- Bearing for a titanium release lever that sits still for a year on the seabed and must then swing 65° at once.
- Lever: 9.53 mm thick, with a 16 mm reamed bore. The bore's axis and the lever's mid-plane are the datum.
- Pin: stainless, 12 mm in diameter, fixed at both ends.
- Side plates: inner faces 12.3 mm apart, centred on the lever. The lever must not rub on them.
- Load: 1.2 kN at rest and 2.4 kN in a crane snatch, both radial.
- Sea water with silt, down to 6,000 m (61 MPa); no lubrication or service during the dive.
- Yearly need: 12.

Titanium galls on metal pins, and grease would not last the year. Acetal slides dry and does not corrode. In the snatch it bears 2,400 / (12 x 9.53) = 21 MPa, briefly.

The bush is turned to 16.09 mm, so it presses into the 16 mm bore and grips there on deck. Its own bore is 12.3 mm before pressing and closes to about 12.2 mm. A close fit would jam with grit, and this lever only has to swing once, so 0.2 mm of play does no harm. At 6,000 m the pressure shrinks acetal by about 61 x (1 - 2 x 0.35) / 2,800 = 0.65%, or 0.1 mm on the outside diameter, so the press fit lets go there. The side plates still shut the bush in, and friction under the load keeps the lever from sliding along it.

At 11.7 mm long it stands about 1.1 mm out of the lever on each side. That keeps the lever off the side plates and leaves 0.6 mm of end play. Both ends are tapered outside for pressing in and chamfered inside for the pin.

CAD program (CadQuery, mm):

```python
"""Pivot bush. Its axis is z, and it stands on z = 0; the lever's mid-plane lies at half its length, z = 5.85."""

import cadquery as cq

BUSH_D, BUSH_TIGHT, BUSH_BORE, BUSH_L = 16, 0.09, 12.3, 11.7
BUSH_PROFILE = [(BUSH_BORE / 2 + 0.4, 0), (BUSH_D / 2 - 0.4, 0), ((BUSH_D + BUSH_TIGHT) / 2, 0.5), ((BUSH_D + BUSH_TIGHT) / 2, BUSH_L - 0.5), (BUSH_D / 2 - 0.4, BUSH_L),
                (BUSH_BORE / 2 + 0.4, BUSH_L), (BUSH_BORE / 2, BUSH_L - 0.4), (BUSH_BORE / 2, 0.4)]  # shut in by the side plates; its ends keep the lever off them

result = cq.Workplane("XZ").polyline(BUSH_PROFILE).close().revolve(360, (0, 0, 0), (0, 1, 0))
```
